Behind this panel lie fuses and terminals at 384 V DC nominal, up to 442 V on float. A technician opens it from the rear aisle with a screwdriver, after unplugging the batteries, the output cable and any further pack.

All positions are from the centre of the opening in the case's rear wall. The opening is 210 mm wide and 92 mm high. Tapped M3 holes lie at ±111 mm across and ±35 mm up and down. The wall is flat for 58 mm above and below the centre; a socket begins 119 mm to one side.

The panel must close the opening against fingers and be earthed through its fixings. It carries no other load. 4,000 a year, indoors.

A flat plate that laps the opening needs no hinge and no folds. A lap of 12 mm all round gives 234 × 116 mm, which stays within the flat wall and 2 mm clear of the socket.

The four holes are 3.4 mm and lie in the lap, 6 mm from the side edges. Corners have a 4 mm radius, which suits both the die and the hands.

The plate is 1.2 mm DC01 steel, pierced and blanked in one stroke of a compound die, then powder coated. The screw seats are masked and stay bare, so that toothed washers can earth the plate.

The model, in OpenSCAD:

```openscad
// Hatch.

$fn = 96;

panel = 1.2;
clear_3 = 3.4;
hatch = [210, 92];
hatch_lap = 12;
hatch_pitch = 70;
corner_r = 4;
eps = 0.01;

module rounded_rect(size, r) {
    offset(r = r)
        square([size[0] - 2 * r, size[1] - 2 * r], center = true);
}

difference() {
    linear_extrude(height = panel)
        rounded_rect([for (size = hatch) size + 2 * hatch_lap], corner_r);

    for (x = [-1, 1], y = [-1, 1])
        translate([x * (hatch[0] + hatch_lap) / 2, y * hatch_pitch / 2, -eps])
            cylinder(d = clear_3, h = panel + 2 * eps);
}
```
